- Closes the sloping strip between the left side panel and the deck of a robot's painted steel body. Left is as seen from in front of the robot.
- Datum: the robot's centre plane, and the front end of the strip's lower edge. Points are given as out, back, up in mm.
- Lower edge, on the side panel: 305, 0, 0; 305, 276, 0; 345, 367, 0; 345, 765, 0.
- Upper edge, on the deck: 297, 52, 28; 297, 278, 28; 337, 369, 28; 337, 774, 28.
- The front end meets the front panel; the rear end meets the cut corner of the rear panel.
- All neighbours are 1.5 mm steel sheet. The seams must be tight against rain and vanish under paint.
- People lean on it. 150 a year.

The edges are given, so the question is how many pieces to make it from. Three flat strips would add two short seams right where the body steps outward and the eye follows the line. One blank with two bends avoids both.

The bends are about 23 degrees each, in opposite directions, with an 8 mm inner radius, so the step reads as a soft S and not as two creases.

It is 1.52 mm DC01, like its neighbours: soft enough to fold cleanly, and equal in thickness for an even weld. Every outer edge stands back a little, with 0.1 mm left for the seam, which is welded and ground flush. Welded along both long sides, a strip only 29 mm wide is stiff enough to lean on without a rib.

CAD program (CadQuery, mm):

```python
"""Shoulder left. x = 0 is the robot's centre plane, and out is -x; y runs back, and z up from the floor.
The front end of the strip's lower edge, the brief's datum, lies at y = -292, z = 665."""

import math
import cadquery as cq

SKIN = 1.52
SOFT_R = 8  # inner radius of the soft creases
WELD_GAP = 0.1
REAR_Y = 523
NARROW, WIDE = 305, 345  # half widths ahead of the S in the sides and behind it
STEP_Y = (-16, 75)
CORNER_Y, REAR_HALF = 473, 300  # cut rear corners
BONNET_Y, SHOULDER_Z = -292, 665
DECK_Y, DECK_Z, SHOULDER_IN = -240, 693, 8


def tan(degrees):
    return math.tan(math.radians(degrees))


def normal(facet):
    a, b, c = [cq.Vector(p) for p in facet[:3]]
    return (b - a).cross(c - b).normalized()


def plan(inset):
    """Right half of the lower body's side in plan, so far inside its outer face: the two ends of the S, and the rear corner."""
    slip = inset * tan(math.degrees(math.atan2(WIDE - NARROW, STEP_Y[1] - STEP_Y[0])) / 2)
    corner = inset * tan(math.degrees(math.atan2(WIDE - REAR_HALF, REAR_Y - CORNER_Y)) / 2)
    return [(NARROW - inset, STEP_Y[0] + slip), (WIDE - inset, STEP_Y[1] + slip), (WIDE - inset, CORNER_Y - corner)]


def band(lower, upper):
    """Facets between two rows of points."""
    return [[a, b, d, c] for a, b, c, d in zip(lower, lower[1:], upper, upper[1:])]


SHOULDER_FOOT = [(NARROW, BONNET_Y, SHOULDER_Z), *[(*p, SHOULDER_Z) for p in plan(0)]]
DECK_EDGE = [(NARROW - SHOULDER_IN, DECK_Y, DECK_Z), *[(*p, DECK_Z) for p in plan(SHOULDER_IN)[:2]],
             (WIDE - SHOULDER_IN, CORNER_Y + SHOULDER_IN * (REAR_Y - CORNER_Y) / (WIDE - REAR_HALF), DECK_Z)]
SHOULDER = band(SHOULDER_FOOT, DECK_EDGE)

# Outward normals of the sheets that the strip is welded to
FRONT = normal([SHOULDER_FOOT[0], DECK_EDGE[0], (0, DECK_Y, DECK_Z)])
DECK = cq.Vector(0, 0, 1)
REAR_CORNER = normal([SHOULDER_FOOT[3], (REAR_HALF, REAR_Y, SHOULDER_Z), DECK_EDGE[3]])


def weld(n, other):
    """How far an edge stands back from the sheet that it meets."""
    return SKIN * math.sin(n.getAngle(other)) + WELD_GAP


def set_back(facet, backs):
    """The facet's corners once each of its edges is moved inward."""
    points, n, lines = [cq.Vector(p) for p in facet], normal(facet), []
    for a, b, back in zip(points, points[1:] + points[:1], backs):
        along = (b - a).normalized()
        inward = n.cross(along)
        lines.append((a + inward * back, along, inward))
    return [p + u * ((q - p).dot(w) / u.dot(w)) for (p, u, _), (q, _, w) in zip(lines[-1:] + lines, lines)]


def make_shoulder_right():
    normals = [normal(f) for f in SHOULDER]
    turn = math.degrees(normals[0].getAngle(normals[1]))  # the same at both ends of the S
    hollow, round_ = SOFT_R, SOFT_R + SKIN  # radii of the outer face in the two bends
    fronts = [weld(normals[0], FRONT), hollow * tan(turn / 2), round_ * tan(turn / 2)]
    rears = [*fronts[1:], weld(normals[2], REAR_CORNER)]

    outlines = []
    for facet, n, front, rear in zip(SHOULDER, normals, fronts, rears):
        side = cq.Vector(n.x, n.y, 0)
        outlines.append(set_back(facet, [weld(n, side), rear, weld(n, DECK), front]))

    part = cq.Workplane("XY")
    for outline, n in zip(outlines, normals):
        plate = cq.Solid.extrudeLinear(cq.Wire.makePolygon(outline, close=True), [], n * -SKIN)
        part = part.add(plate)
    part = part.combine(tol=1e-5)

    # Each bend turns the rear edge of one plate onto the front edge of the next
    for outline, n, axis_y, way in [(outlines[0], normals[0], hollow, -1), (outlines[1], normals[1], -round_, 1)]:
        along = outline[2] - outline[1]
        bend = (
            cq.Workplane(cq.Plane(origin=outline[1], xDir=along, normal=along.cross(n)))
            .rect(along.Length, -SKIN, centered=False)
            .revolve(turn, (0, axis_y), (way, axis_y))
        )
        part = part.union(bend, tol=1e-5)
    return part


def make_shoulder_left():
    return make_shoulder_right().mirror("YZ")


result = make_shoulder_left()
```
